This piece holds a 7.3 kg control transformer on a cabinet's mounting plate, which is often vertical.

Take the centre of the core's underside as datum. The core is a pack of steel sheets on edge, 150 mm wide (X) and 47.5 mm deep (Y), and stands on your piece. The centre of mass is about 63 mm above its underside. Four M6 screws sit at 122 mm (X) by 86 mm (Y) about the same centre; allow some scatter along Y. A driver comes straight down on them. The coil overhangs to X ±50 and Y ±52, from 22 mm above the datum.

Stay within 170 x 125 mm and add no more than 15 mm of height. The piece also carries the earth path from core to mounting plate. Dry air, 40 °C. 20,000 a year.

One sheet does it: galvanised steel, 1.52 mm, pressed into a hat. The raised deck carries the core, and 5 mm of air under it keeps weld beads off the mounting plate. Two soles take the screws. Steel can be welded to the core, which also makes the earth path.

On a vertical plate the upper screws share 72 N x 70 / 86 = 58 N. That acts 19 mm from the core's edge, where windows and notches leave 121 mm of width, and gives about 24 MPa if the whole width shares it.

The blank is formed first, then trimmed and pierced, so bending scatter cannot shift the slots. They are 7 x 13 mm, long in Y, for ±3 mm of adjustment. At X ±61 they lie outside the coil, open to a driver. The four 11 x 14.5 mm windows run right through both bends, so their ends are cut in flat metal.

CAD program (build123d, mm):

```python
"""Foot plate. Z counts up from the soles' underside; the brief's datum, the core's underside, is at Z = FOOT_H."""

from math import radians, tan
from build123d import *

PLAY = 0.1
CORE_W = 150
STACK = 47.5
FACE = STACK / 2
FOOT_T, FOOT_H, FOOT_D, FOOT_BEND, FOOT_ANGLE = 1.52, 6.5, 105, 1.5, 55
SEAT_Y = FACE + 3.6
SOLE_Y = SEAT_Y + (FOOT_H - FOOT_T) / tan(radians(FOOT_ANGLE))
FIX_X, FIX_Y, FIX_W, FIX_L = 122, 86, 7, 13
CUT_X, CUT_W, CUT_IN, CUT_OUT = 26, 11, FACE - 6, FACE + 8.5
NOTCH, CUT_R, FOOT_CORNER = 3.5, 1, 3


def bent_strip(middle, thickness, radius, width):
    """Sheet bent along a middle line in YZ."""
    with BuildPart(mode=Mode.PRIVATE) as strip:
        with BuildSketch(Plane.YZ):
            with BuildLine():
                FilletPolyline(*middle, radius=radius + thickness / 2)
            trace(line_width=thickness)
        extrude(amount=width / 2, both=True)
    return strip.part


def foot_section(width, depth):
    side = [(SEAT_Y, FOOT_H - FOOT_T / 2), (SOLE_Y, FOOT_T / 2), (depth / 2, FOOT_T / 2)]
    return bent_strip([(-y, z) for y, z in side[::-1]] + side, FOOT_T, FOOT_BEND, width)


with BuildPart() as foot:
    add(foot_section(CORE_W, FOOT_D))
    with BuildSketch() as plan:
        RectangleRounded(CORE_W, FOOT_D, FOOT_CORNER)
        with GridLocations(CORE_W, FACE + CUT_OUT, 2, 2):
            Rectangle(2 * NOTCH, CUT_OUT - FACE, mode=Mode.SUBTRACT)
        with GridLocations(2 * CUT_X, CUT_IN + CUT_OUT, 2, 2):
            Rectangle(CUT_W, CUT_OUT - CUT_IN, mode=Mode.SUBTRACT)
        fillet(plan.vertices().filter_by_position(Axis.Y, -CUT_OUT - PLAY, CUT_OUT + PLAY), CUT_R)
        with GridLocations(FIX_X, FIX_Y, 2, 2):
            SlotOverall(FIX_L, FIX_W, rotation=90, mode=Mode.SUBTRACT)
    extrude(amount=FOOT_H, mode=Mode.INTERSECT)

result = foot.part
```
